Charging current for a robot vacuum, 0.6 A at 19 V, passes from its dock through two sprung contacts, so 120,000 are needed a year. Each is held by one 2.2 mm screw on a flat seat, which is the datum. The robot's pad, 16 mm wide and 22 mm long, comes to rest facing down, 8.9 mm above the seat and centred 37 mm from the screw. The pad should feel at least 0.5 N. Ribs stand on both sides of the contact with 12.2 mm between them. They stop a careless foot when the contact has been pressed down to 3 mm above the seat, and it must spring back from there. A lead is soldered on near the screw.

A leaf that is both spring and conductor suits phosphor bronze strip, stamped and bent in a progressive die and nickel plated against dull spots. At 11 mm wide it clears each rib by 0.6 mm.

From a 10 mm foot a straight leg of 32 mm rises at 15 degrees. It turns down again over a 3 mm inside radius, so that the robot slides onto a round crest. The shape is as it sits under the pad, and the die bends it higher.

With 0.3 mm strip the leaf gives 0.23 N/mm, so 2.6 mm of preload makes 0.6 N. Trodden down to the ribs it moves 5.9 mm more: 2.0 N x 33 mm / 0.165 mm³ = 400 MPa, which hard bronze takes without a set. A 1.2 mm hole beside the screw takes the lead.

CAD program (FreeCAD, mm):

```python
"""Dock contact."""

import math
import FreeCAD as App
import Part
from FreeCAD import Vector

SMALL_CLEAR = 2.5
PAD_Z = 8.9
CONTACT_T = 0.3

CONTACT_W, CONTACT_BEND, CONTACT_FOOT, CONTACT_RISE, CONTACT_TAIL, SOLDER_HOLE = 11.0, 3.0, 5.0, 15.0, 5.0, (3.6, -3.2, 1.2)


def contact_leg():
    """The length of the contact's straight leg that brings its crest up to the robot's pad."""
    rise, middle = math.radians(CONTACT_RISE), CONTACT_BEND + CONTACT_T / 2
    return (PAD_Z - CONTACT_T - 2 * middle * (1 - math.cos(rise))) / math.sin(rise)


middle = CONTACT_BEND + CONTACT_T / 2


def along(angle):
    return Vector(0, math.cos(angle), math.sin(angle))


def across(angle):
    return Vector(0, -math.sin(angle), math.cos(angle))


def strip_side(z):
    """The edges of one side of the bent strip, which starts at height z, and its two end points."""
    start = Vector(-CONTACT_W / 2, -CONTACT_FOOT, z)
    point = start + Vector(0, 2 * CONTACT_FOOT, 0)
    edges, angle = [Part.makeLine(start, point)], 0.0
    for turn, length in ((CONTACT_RISE, contact_leg()), (-2 * CONTACT_RISE, CONTACT_TAIL)):
        turn = math.radians(turn)
        # signed radius: positive bends up, negative bends down
        radius = math.copysign(middle, turn) - (z - CONTACT_T / 2)
        centre = point + across(angle) * radius
        halfway = centre - across(angle + turn / 2) * radius
        angle += turn
        bend_end = centre - across(angle) * radius
        edges.append(Part.Arc(point, halfway, bend_end).toShape())
        point = bend_end + along(angle) * length
        edges.append(Part.makeLine(bend_end, point))
    return edges, start, point


lower, lower_start, lower_end = strip_side(0)
upper, upper_start, upper_end = strip_side(CONTACT_T)
outline = Part.Wire(
    lower
    + [Part.makeLine(lower_end, upper_end)]
    + upper[::-1]
    + [Part.makeLine(upper_start, lower_start)]
)
contact = Part.Face(outline).extrude(Vector(CONTACT_W, 0, 0))

for x, y, d in ((0, 0, SMALL_CLEAR), SOLDER_HOLE):
    contact = contact.cut(Part.makeCylinder(d / 2, 2, Vector(x, y, -1)))

result = contact
Part.show(result)
```
